On a tracked sprayer, four of these uprights carry the deck with its full tank above the chassis beams. Each stands on the flat top of a 60 mm square steel beam and reaches the underside of a 40 mm square steel cross tube, 170 mm higher and directly above, with both tubes running the same way. It takes up to 3.9 kN downward and 1 kN sideways at the top when the machine turns on its tracks, is splashed with mud and spray, and is needed 1,200 times a year.

Height and load are given, so the section is the real choice. I take 40 × 40 × 2 square tube in S355. It matches the cross tube's width, and on the beam it leaves 10 mm at each side, less the beam's corner radius, for a fillet weld.

The downward load gives 3,900 N / 294 mm² = 13 MPa. If only the foot resists the side load, the moment is 1 kN × 170 mm = 170 N m, and a modulus of 3.5 cm³ gives 49 MPa. Together that is about 62 MPa, low enough for welded joints that are shaken all day. A square tube is equally stiff both ways, which suits a machine that brakes as hard as it turns.

The saw cuts both ends square at 170 mm. There are no holes or end plates: the post is welded all round and powder coated with the chassis.

The part in CadQuery (millimetres):

```python
"""Post."""

import cadquery as cq

TUBE, TUBE_WALL = 40, 2
DECK_Z = 430
BEAM = 60
BEAM_Z = 190
POST_L = DECK_Z - TUBE - BEAM_Z - BEAM / 2
w = TUBE
h = TUBE
wall = TUBE_WALL
length = POST_L

bore = (
    cq.Workplane("XY")
    .rect(w - 2 * wall, h - 2 * wall)
    .extrude(length)
    .edges("|Z")
    .fillet(wall)
)
tube = (
    cq.Workplane("XY")
    .rect(w, h)
    .extrude(length)
    .edges("|Z")
    .fillet(2 * wall)
    .cut(bore)
)

result = tube
```
